- Function: links piston and crankshaft in a single-cylinder engine of 90 mm bore. This is the rod without its cap.
- Datum: the crank pin's centre.
- Crank pin: 35.96 mm, hardened, 28.5 mm between its webs, with 3 mm fillets at both ends.
- Piston pin: 19.96 mm, 112 mm above the datum, where the gap between the piston's bosses is 24.5 mm.
- A cap closes the lower half. It meets the rod in the plane of the datum with two M8 screws, 25 mm to each side. A hollow dowel, 10 mm across, round each screw stands 4 mm into the rod.
- The screws reach 20 mm above the joint.
- With the piston on, the rod goes in through the bore.
- Load: 29 kN push at firing, about 4.5 kN pull, 3,600 rpm. Oil comes only as splash.
- 50,000 a year.

Low moving mass matters in a single, so I choose aluminium 6061-T6. It runs directly on the hardened pins, without bearing shells. Forging gives sound metal and near-final shape; only joint face, bores, the big end's sides and chamfers, dowel holes, threads and oil holes are cut.

The shank is an I-section, 16 mm thick with a 5 mm web. Its smallest area is about 195 mm², so firing gives 29,000 / 195 = 149 MPa in compression, against a yield near 275, and the pull gives 23 MPa.

The big end is 28 mm wide, with 3.2 mm chamfers for the pin's fillets. It is 66 mm across, so it passes the bore. The M8 threads go right through its shoulders, and the screws hold over about 15 mm, nearly two diameters, as aluminium needs.

These chamfers leave 21.6 mm of bore on 22.5 mm of straight pin. The rod can shift 0.25 mm to either side, and the bore's edge still stays 0.2 mm short of a fillet. Chamfers of 2.6 mm would leave 22.8 mm of bore, and its edge would ride up to 0.4 mm onto a fillet.

Forging alone doesn't hold the 0.25 mm gap to each web. So the big end is forged 1 mm thicker on each side, and its sides and chamfers are then cut to size. I ask the cap's designer for the same: 3.2 mm chamfers, and 1 mm on each side to cut.

The small end is 22 mm wide, with 5.3 to 6 mm of wall. One 3 mm hole from above and two at the big end let splashed oil in. Sides taper by 3.5 degrees for the forging die.

The part in OpenSCAD (millimetres):

```openscad
// Connecting rod.

$fn = 96;
eps = 0.01;

ROD = 112;
CRANKPIN_D = 36;
WRIST_D = 20;
ROD_W = 28;
ROD_BOLT_Y = 25;

DOWEL_D = 10;
TIGHT = 0.03;  // off a bore that grips a bought part

ROD_HALF = 33;
SMALL_END_W = 22;
SIDE_STOCK = 1;  // forged onto each side of the big end, and cut off
CHAMFER = 3.2;  // clears the 3 mm fillets of the crank pin
BIG_END_BOLTS = [for (y = [-ROD_BOLT_Y, ROD_BOLT_Y]) [0, y, 0]];  // a hollow dowel round each bolt finds the cap's place

DRAFT = 3.5;

// Stands a profile drawn in Y and Z up along X
module along_x() {
    rotate([90, 0, 90]) children();
}

// Extrudes a convex profile; a positive taper narrows it
module drafted(h, taper = DRAFT) {
    hull() {
        translate([0, 0, -eps]) linear_extrude(eps) children();
        translate([0, 0, h - eps]) linear_extrude(eps)
            offset(delta = -h * tan(taper)) children();
    }
}

module big_end() {
    hull()
        for (s = [-1, 1]) {
            translate([s * (ROD_HALF - 2), -1.5 + 2]) circle(2);
            translate([s * (ROD_HALF - 5), 24 - 5]) circle(5);
        }
}

// The space beside the shank, with a 20 mm fillet where the shank meets its foot
module flank() {
    offset(r = 20) offset(delta = -20)
        polygon([[12, 34], [80, -34], [80, 2 * ROD - 34], [6, 2 * ROD - 34]]);
}

module shank() {
    difference() {
        translate([-24, 22, -eps / 2]) cube([48, ROD - 22, 8 + eps / 2]);
        for (s = [0, 1])
            mirror([s, 0, 0]) drafted(9, -DRAFT) flank();
    }
}

// The I-section's pocket; its round ends are centred on Z = 40 and ROD - 25
module pocket() {
    hull()
        for (z = [40, ROD - 25])
            translate([0, z, 8 - 5.5])
                cylinder(h = 5.5 + eps, r1 = 5.5 - 5.5 * tan(7), r2 = 5.5 + eps * tan(7));
}

// Drafted to both sides of the parting at X = 0.
module rod_forging() {
    for (s = [0, 1])
        mirror([s, 0, 0]) along_x() difference() {
            union() {
                drafted(ROD_W / 2 + SIDE_STOCK) big_end();
                shank();
                translate([0, ROD, 0]) drafted(SMALL_END_W / 2) circle(16);
            }
            pocket();
        }
}

// Reamed dowel holes, with M8 threads on through the big end
ream_r = (DOWEL_D - TIGHT) / 2;
drill_r = 9.7 / 2;
bolt_r = 8 / 2;

module bolt_hole() {
    rotate_extrude()
        polygon([
            [0, -eps],
            [ream_r, -eps],
            [ream_r, 4.4],
            [drill_r, 4.4],
            [drill_r, 5],
            [bolt_r, 5 + (drill_r - bolt_r) / tan(59)],
            [bolt_r, 27],
            [0, 27],
        ]);
}

difference() {
    // Big end's sides, joint face and bores
    intersection() {
        rod_forging();
        translate([-ROD_W / 2, -40, 0]) cube([ROD_W, 80, 150]);
    }
    along_x() cylinder(h = 40, d = CRANKPIN_D, center = true);
    translate([0, 0, ROD]) along_x() cylinder(h = 40, d = WRIST_D, center = true);

    // Big end chamfers
    for (s = [0, 1])
        mirror([s, 0, 0]) along_x()
            translate([0, 0, ROD_W / 2 - 5])
                cylinder(
                    h = 5 + eps,
                    r1 = CRANKPIN_D / 2 + CHAMFER - 5,
                    r2 = CRANKPIN_D / 2 + CHAMFER + eps
                );

    for (at = BIG_END_BOLTS)
        translate(at) bolt_hole();

    // Oil holes
    translate([0, 0, ROD + 16 - 8]) cylinder(h = 8 + eps, r = 1.5);
    for (a = [60, 120])
        rotate([a - 90, 0, 0]) translate([0, 0, 35 - 19]) cylinder(h = 19, r = 1.5);
}
```
